Upper housing of a round cleaning robot, radius 147.5 mm; 100,000 a year. Datum: floor and body centre, y rearward.
- Chassis: rear seam at z 32; 2.9 screws from below at (±48, -113), (±119, 62), (±46, 108), seats at z 58.
- Dust bin, 123.5 x 72.5, centred at y 13.5: drops in by hand to z 18.5. The middle 86 of its lower front slopes at 45 degrees, on y + z = 21.8, with an inlet 68 wide at y -9.2. Catch teeth, 3 wide, enter ahead at x ±17.5, z 69.5 to 71.1. Its hinge stands out to x 70.8 (y -0.5 to 27.5, from z 65.1 up), its clip to x -67.9 (y 0.5 to 26.5, from z 54.8 up), and a finger tab, 33 wide, to y 57.8 (from z 69.8 up).
- Fan duct behind the bin: 70 wide, z 48 to 61.
- Lid, underside z 76: 3 mm pins at y -72, z 71; arms 10.4 wide at x ±94.7.
- Front panel: 2.2 screws at (±71, -74), (±27, -105); button board 36 x 38 at y -97.5.
- Bumper lip: inner radius 132, moves 4 back.
- Tank from the rear: 228 wide, top z 67.5; its latch hooks behind the rear edge.
The robot, 28 N, may be lifted by this part.

Deck, rear skirt and bin well have to line up with each other, so I mould them as one piece in ABS. The well is 126 x 75 mm, which leaves the bin 1.25 mm all round. Its walls are 3 mm thick with 0.6 degrees of draft, because at a depth of 56.5 mm more draft would cost dust room. Slides form the window to the duct and the two holes for the catch.

The deck is 3.4 mm thick, with its top at z 75, and carries ribs of 1.8 mm, about half its thickness, to limit sink marks. In front it ends at radius 127.5: the lip comes back to 128, so 0.5 mm remains. Six bosses reach down to the screw seats; lifting loads each with 28 / 6 = 4.7 N on average. Slots let the lid's arms through, with cradles beside them for the pins. Notches round the well make room for fingers and for whatever stands out from the bin's sides.

The model, in build123d:

```python
"""Top shell."""

import math
from build123d import *

SKIN = 3.4  # deck
WELL_WALL = 3
WALL = 2.5
RIB = 1.8
THIN = 2
DRAFT = 1
STEEP = 0.6  # draft of deep walls
PIN_DRAFT = 0.55  # of core pins and ribs
FAR = 170  # beyond the body
SIDE = Plane.YZ  # sketches in y and z, heights along x
FRONT = Plane.XZ  # sketches in x and z, heights ahead of the centre
PILOT = 2.3
BOSS = 6.4
SMALL_CLEAR = 2.6
SMALL_BOSS = 4.8
BODY_R = 147.5
HEIGHT = 80
DECK_Z = 75
UNDER_DECK = DECK_Z - SKIN
DECK_R = 127.5  # in front, inside the bumper's lip
SHELL_Y = 4.5  # front end of the rear skirt
SKIRT_Z = 32  # seam of top shell and chassis
RETURN_X, WING_X = 131, 138  # inner end of its front face, and how far the deck reaches over it
RIM = [(147.1, 73, 18), (144, HEIGHT, 1.2), (141.3, HEIGHT, 1)]
TOWERS = [(48, -113), (119, 62), (46, 108)]  # case screws
TOWER_Z = 58
HINGE_X, HINGE_Y, HINGE_Z = 94.7, -72, 71
NECK_W = 10.4
NECK_OUT = 23.5
HINGE_PIN_D = 3
PANEL_SCREWS = [(71, -74), (27, -105)]
CUP_Z = 68.5
BUTTON_Y = -97.5
BUTTON_BOARD_W = 36
BUTTON_BOARD_L = 38
WELL_X, WELL_Y, WELL_R, WELL_Z = 63, (-24, 51), 9, 18.5
WELL_MID = sum(WELL_Y) / 2
RAMP, RAMP_X = 20, 42  # the inlet's ramp lies at 45 degrees, where y + z = RAMP
INLET_Y = -10.6
INLET_W = 68
OUTLET_X, OUTLET_Z = 35, (48, 61)  # window to the fan duct
CATCH_X, CATCH_Z = 17.5, (68, 71.5)  # the holes that the catch enters
CLIP_Z = 57
BIN_GATE = (0, WELL_MID + 16)  # a dimple in the well takes its scar
TANK_X = 114
TANK_Y = 53.2
TANK_TOP = 67.5
OPENING_Z = 68


def rect(x0, x1, y0, y1, radius=0):
    with BuildSketch() as sketch:
        with Locations(((x0 + x1) / 2, (y0 + y1) / 2)):
            Rectangle(abs(x1 - x0), abs(y1 - y0))
        if radius:
            fillet(sketch.vertices(), radius)
    return sketch.sketch


def rects(width, length, *places, radius=0):
    return Sketch([rect(x - width / 2, x + width / 2, y - length / 2, y + length / 2, radius).face() for x, y in places or [(0, 0)]])


def discs(diameter, *places):
    with BuildSketch() as sketch:
        with Locations(*places or [(0, 0)]):
            Circle(diameter / 2)
    return sketch.sketch


def poly(*corners):
    """Corners are (x, y), or (x, y, radius) where they are rounded."""
    points = [corner[:2] for corner in corners]
    clockwise = sum(a[0] * b[1] - b[0] * a[1] for a, b in zip(points, points[1:] + points[:1])) < 0
    with BuildSketch() as sketch:
        Polygon(*points[::-1 if clockwise else 1], align=None)
        for x, y, radius in (corner for corner in corners if len(corner) == 3):
            fillet(sketch.vertices().sort_by_distance((x, y, 0))[0], radius)
    return sketch.sketch


def symmetric(*corners):
    """A polygon from the corners of its +x half."""
    return poly(*corners, *[(-corner[0], *corner[1:]) for corner in corners[::-1]])


def grown(outline, amount, kind=Kind.INTERSECTION):
    with BuildSketch() as sketch:
        add(outline)
        offset(amount=amount, kind=kind)
    return sketch.sketch


def both(*places):
    return [(side * x, y) for x, y in places for side in (1, -1)]


def prism(outline, start, end, angle=DRAFT, plane=Plane.XY):
    """The outline at height start, extruded to end; it narrows by the draft angle on the way."""
    base = plane.offset(start)
    way = base.z_dir * math.copysign(1, end - start)
    solids = []
    for face in outline.faces():
        with BuildPart() as feature:
            extrude(base * face, amount=abs(end - start), dir=way)
            if angle:
                flanks = [flank for flank in feature.faces() if abs(flank.normal_at().dot(way)) < 0.5]
                draft(flanks, Plane(base.origin, z_dir=way), angle)
        solids += feature.part.solids()
    return Part(solids)


def pad(outline, start, end, angle=DRAFT, plane=Plane.XY):
    add(prism(outline, start, end, angle, plane))


def pocket(outline, start, end, angle=DRAFT, plane=Plane.XY):
    add(prism(outline, start, end, angle, plane), mode=Mode.SUBTRACT)


def trim(outline, start, end, angle=0, plane=Plane.XY):
    add(prism(outline, start, end, angle, plane), mode=Mode.INTERSECT)


def hole(outline, start, end, plane=Plane.XY):
    pocket(outline, start, end, 0, plane)


def revolved(*corners):
    """A profile in radius and height, revolved about z."""
    with BuildPart() as feature:
        revolve(Plane.XZ.rotated((0, 0, 90)) * poly(*corners), Axis.Z)
    return feature.part


def well(grow, floor, top):
    """The bin well's room with its inlet ramp, grown all round."""
    ramp = RAMP - grow * math.sqrt(2)
    with BuildPart() as wedge:
        pad(rect(grow - RAMP_X, RAMP_X - grow, -40, 20), 10, 60, STEEP)
        trim(poly((-40, ramp + 40), (-40, 0), (ramp, 0)), -FAR, FAR, plane=SIDE)
    lean = (DECK_Z - top) * math.tan(math.radians(STEEP))
    with BuildPart() as room:
        pad(grown(rect(-WELL_X, WELL_X, *WELL_Y, WELL_R), grow - lean), top, floor, STEEP)
        add(wedge.part, mode=Mode.SUBTRACT)
    return room.part


def tank_opening():
    return prism(rect(-TANK_X - 1, TANK_X + 1, 80, FAR), SKIRT_Z - 1, OPENING_Z, STEEP)


def deck_outline():
    """The deck's front half, inside the bumper."""
    return (discs(2 * DECK_R) & rect(-FAR, FAR, -FAR, 6)) + symmetric((126, -1), (132, 0.5), (WING_X, SHELL_Y + 0.2), (WING_X, 6))


def under_wings():
    return prism(rect(-WING_X, WING_X, -5, SHELL_Y + 0.2), UNDER_DECK, SKIRT_Z, -STEEP)


def hinge_slots():
    """Ways for the lid's arms, and the cradles of its pins."""
    return [prism(rects(NECK_W + 0.8, 60, *both((HINGE_X, HINGE_Y + NECK_OUT + 1 - 30))), DECK_Z, 66, STEEP),
            prism(rects(12, HINGE_PIN_D + 0.3, *both((HINGE_X - NECK_W / 2 - 2, HINGE_Y))), DECK_Z, HINGE_Z - HINGE_PIN_D / 2 - 0.05, STEEP)]


notches = [(rect(-12, 12, -38.5, -20, 2), 65), (rect(-17.5, 17.5, 47, 62, 2), 69.5),  # for fingers, front and rear
           (rect(59, 72, -4, 31, 2), 65), (rect(-70.5, -59, -2.5, 29.5, 2), CLIP_Z - 3.5)]  # for the bin's hinge and clip
neck_side = HINGE_X - NECK_W / 2
with BuildPart() as room:
    add(revolved((0, 20), (BODY_R - WALL - 0.1, 20), (144.3, 72.5), (142.9, 77.3), (142.3, 77.3), (139.7, UNDER_DECK), (0, UNDER_DECK)))
    trim(rect(-FAR, FAR, SHELL_Y + WALL, FAR), 20, HEIGHT, STEEP)
with BuildPart() as shell:
    # Rear skirt, rim and deck
    add(revolved((0, SKIRT_Z), (BODY_R, SKIRT_Z), *RIM, (138.3, DECK_Z, 1), (0, DECK_Z)))
    trim(rect(-FAR, FAR, SHELL_Y - 0.3, FAR), SKIRT_Z, HEIGHT + 1, STEEP)
    add(room.part, mode=Mode.SUBTRACT)
    pocket(rect(-RETURN_X, RETURN_X, -5, 15), SKIRT_Z, UNDER_DECK, STEEP)
    add([tank_opening(), under_wings()], mode=Mode.SUBTRACT)
    pad(deck_outline(), UNDER_DECK, DECK_Z)
    # Bin well
    add(well(WELL_WALL, WELL_Z - WELL_WALL, UNDER_DECK))
    for notch, floor in notches:
        pad(grown(notch, THIN), UNDER_DECK, floor - THIN)
    add(well(0, WELL_Z, DECK_Z), mode=Mode.SUBTRACT)
    for notch, floor in notches:
        pocket(notch, DECK_Z, floor)
    pocket(rects(INLET_W, 7.8, (0, INLET_Y - 0.5), radius=3), 40, 15)
    hole(discs(7, BIN_GATE), WELL_Z - 0.6, WELL_Z)
    hole(rect(-OUTLET_X, OUTLET_X, *OUTLET_Z, 2), -45, -58, FRONT)
    hole(rects(4, CATCH_Z[1] - CATCH_Z[0], *both((CATCH_X, sum(CATCH_Z) / 2))), 20, 30, FRONT)
    # Bosses for the case screws, cups for the panel's screws, cradles for the lid's pins
    pad(discs(BOSS + 0.4, *both(*TOWERS)), UNDER_DECK, TOWER_Z, STEEP)
    pocket(discs(PILOT, *both(*TOWERS)), TOWER_Z, UNDER_DECK, PIN_DRAFT)
    pad(discs(9.2, *both(*PANEL_SCREWS)), UNDER_DECK, CUP_Z)
    pocket(discs(SMALL_BOSS + 0.4, *both(*PANEL_SCREWS)), DECK_Z, CUP_Z + THIN)
    hole(discs(SMALL_CLEAR, *both(*PANEL_SCREWS)), CUP_Z, DECK_Z)
    pad(rects(11, 7.4, *both((neck_side - 5, HINGE_Y))), UNDER_DECK, HINGE_Z - 3.6)
    pad(rects(1.5, 45, *both((85, TANK_Y + 26))), UNDER_DECK, TANK_TOP + 0.7)  # ribs over the tank
    ribs = (rects(RIB, 66, *both((24, 88))) + rects(106, RIB, (0, 70), (0, 100)) + rects(RIB, 78, *both((66, -65))) + rects(90, RIB, *both((69, -40)))
            + rects(RIB, 84, *both((77, 2))) + rects(RIB, 80, *both((101, 2))))
    pad(ribs, UNDER_DECK, UNDER_DECK - 3.5, PIN_DRAFT)
    # Slots for the lid's arms, and the opening for the button board
    add(hinge_slots(), mode=Mode.SUBTRACT)
    hole(rects(20, 20, *both((HINGE_X + 12, -80))), UNDER_DECK, DECK_Z)
    hole(rects(BUTTON_BOARD_W + 2, BUTTON_BOARD_L + 2, (0, BUTTON_Y), radius=3), UNDER_DECK, DECK_Z)

result = shell.part
```
